An operator spins this knob to run a dolly's levelling jack down to the floor; the lifting itself is done with a 10 mm key in the socket at the top of the stem, which must stay open. The stem is threaded M20 × 2.5 over its full length, and the knob has to stay fixed to its upper end. With the jack raised, a lock ring's top face is 126 mm below the stem's top, and the stem must still be able to travel down 75 mm. Only hand torque acts on it, indoors, often from dusty or gloved hands. A year's build takes 100.

At most 51 mm of length is free above the lock ring once 75 mm of travel is kept. I use 45 mm, which allows 81.

The knob is turned from 6061-T6 bar and tapped M20 right through, so it screws on flush with the stem's top and the key socket stays open. It is 30 mm across and tapers to 24 mm at both ends, which gives the fingers a waist below.

Eight flutes are milled down from the top over 20 mm. Each is cut 1.5 mm deep with an 8 mm cutter, which gives grip and leaves 3.5 mm of wall to the thread.

An M5 set screw fixes the knob to the stem. It sits 20 mm above the lower end, just under the flutes, where the wall is 5 mm thick and hides a 5 mm screw completely.

The model, in CadQuery:

```python
"""Jack knob."""

import cadquery as cq

JACK_D = 20
KNOB_D = 30
KNOB_H = 45
KNOB_SCREW = 20
FLUTES, FLUTE_D, FLUTE_R, FLUTE_L = 8, 8, 17.5, 20


def make_jack_knob():
    r = KNOB_D / 2
    knob = (
        cq.Workplane("XZ")
        .polyline([(JACK_D / 2, 0), (12, 0), (r, 16), (r, KNOB_H - 6), (12, KNOB_H), (JACK_D / 2, KNOB_H)])
        .close()
        .revolve(360, (0, 0, 0), (0, 1, 0))
    )
    flutes = (
        cq.Workplane("XY", origin=(0, 0, KNOB_H))
        .polarArray(FLUTE_R, 180 / FLUTES, 360, FLUTES)
        .circle(FLUTE_D / 2)
        .extrude(-FLUTE_L)
    )
    screw = cq.Workplane("YZ", origin=(0, 0, KNOB_SCREW)).circle(5 / 2).extrude(KNOB_D)
    return knob.cut(flutes).cut(screw)


result = make_jack_knob()
```
